- Shields a current transformer and an instrument panel from a resistor below, which may reach about 790 °C after a fault, and turns its rising air to an outlet in the rear wall.
- Datum: the cabinet's middle, at the underside of two separately welded roof ribs.
- The ribs are 40 mm wide, 130 mm in front and behind. Each has two M6 studs pointing down, 275 mm left and right.
- An upright bushing, 48 mm across, passes 178 mm to the left and ends 201 mm down. Bare live copper, 25 mm across, follows. It needs 90 mm of air to earthed metal.
- The transformer's cradle surrounds the bushing, 200 wide and 170 mm deep. It reaches 73 mm down, its bolt heads 7 mm more.
- The panel's lower rim ends 190 mm in front, 206 mm down.
- Load: own weight.
- 200 a year.

Two jobs share one sheet here: a shade under the transformer and a guide for hot air. It is 1.5 mm 304, laser cut and folded, and left bright so that it throws radiant heat back.

The tray hangs 100 mm below the ribs. That leaves 18.5 mm under the cradle's bolt heads. The bushing passes through an 88 mm hole, and from its rim to the bare copper is √(101² + 31.5²) = 106 mm, above the 90 asked.

From the tray's front edge an apron, 120 mm long, slopes forward and down at 55 degrees. It ends 16 mm behind the panel's rim, so rising air is turned back under the tray to the outlet instead of reaching the instruments.

At the front, only two hangers 48 mm wide go up to the rib; the 496 mm between them folds down as the apron. Slots 4 mm wide part the two, since they bend opposite ways.

The stud holes are 9 mm for M6, to take up the error between two welded ribs.

The part in OpenSCAD (millimetres):

```openscad
// Heat baffle. Hangs under the roof ribs, z = 0. It shades the current transformer, the bushing's neck and the panel's back, and its apron leads the stack's air to the outlet.

$fn = 96;

WALL_T = 1.5;
ROOF_RIB_W = 40;
ROOF_RIB_Y = 130;
BAFFLE_W = 600;
BAFFLE_DROP = 100;
BAFFLE_WEB = 105;  // from the bushing to its hangers and rear web
HANGER_W = 50;
HANGER_RELIEF = 4;
APRON_L = 120;  // the apron ends at the panel's lower rim
APRON_SLOPE = 55;
BAFFLE_STUDS = BAFFLE_W - HANGER_W;
CLEAR_8 = 9;  // clearance hole
BUSHING_X = -178;
CORE_BORE = 88;
eps = 0.01;

function left(v) = [-v.y, v.x];

// One bend's arc, off to the left of the mid-line; a and b are the ways in and out.
function bend(corner, a, b, off, radius) =
    let (
        turn = atan2(a.x * b.y - a.y * b.x, a * b),
        side = sign(turn),
        setback = radius * tan(abs(turn) / 2),
        centre = corner - a * setback + left(a) * side * radius,
        heading = atan2(a.y, a.x),
        steps = ceil($fn * abs(turn) / 360)
    )
    [for (i = [0 : steps])
        let (h = heading + turn * i / steps)
        centre + left([cos(h), sin(h)]) * (off - side * radius)];

// One face of the sheet, from the first point to the last.
function skin(points, off, radius) =
    let (
        n = len(points) - 1,
        ways = [for (i = [0 : n - 1])
            (points[i + 1] - points[i]) / norm(points[i + 1] - points[i])]
    )
    concat(
        [points[0] + left(ways[0]) * off],
        [for (i = [1 : n - 1]) each bend(points[i], ways[i - 1], ways[i], off, radius)],
        [points[n] + left(ways[n - 1]) * off]
    );

// The section of a sheet t thick along a mid-line; bends have an inside radius of t.
module folded(points, t) {
    upper = skin(points, t / 2, 1.5 * t);
    lower = skin(points, -t / 2, 1.5 * t);
    polygon(concat(upper, [for (i = [len(lower) - 1 : -1 : 0]) lower[i]]));
}

m = WALL_T / 2;
apron_x = BAFFLE_W / 2 - HANGER_W;
rear = [
    [ROOF_RIB_Y + ROOF_RIB_W / 2, -m],
    [BAFFLE_WEB, -m],
    [BAFFLE_WEB, m - BAFFLE_DROP]
];
front = [for (i = [2 : -1 : 0]) [-rear[i].x, rear[i].y]];
apron = [front[0], front[0] - [cos(APRON_SLOPE), sin(APRON_SLOPE)] * APRON_L];

difference() {
    union() {
        rotate([90, 0, 90])
            linear_extrude(height = 2 * apron_x, center = true)
                folded(concat(rear, apron), WALL_T);
        for (x = [-BAFFLE_W / 2, apron_x - eps])
            translate([x, 0, 0])
                rotate([90, 0, 90])
                    linear_extrude(height = HANGER_W + eps)
                        folded(concat(rear, front), WALL_T);
    }

    translate([0, 0, -BAFFLE_DROP - APRON_L])
        linear_extrude(height = BAFFLE_DROP + APRON_L + eps) {
            translate([BUSHING_X, 0])
                circle(d = CORE_BORE);
            for (x = [-apron_x, apron_x])
                translate([x, 2 * HANGER_RELIEF - BAFFLE_WEB - APRON_L / 2])
                    hull()
                        for (s = [-1, 1])
                            translate([0, s * (APRON_L - HANGER_RELIEF) / 2])
                                circle(d = HANGER_RELIEF);
        }

    // wide, for studs M6 on two welded ribs
    for (x = [-1, 1] * BAFFLE_STUDS / 2, y = [-1, 1] * ROOF_RIB_Y)
        translate([x, y, -WALL_T - eps])
            cylinder(d = CLEAR_8, h = WALL_T + 2 * eps);
}
```
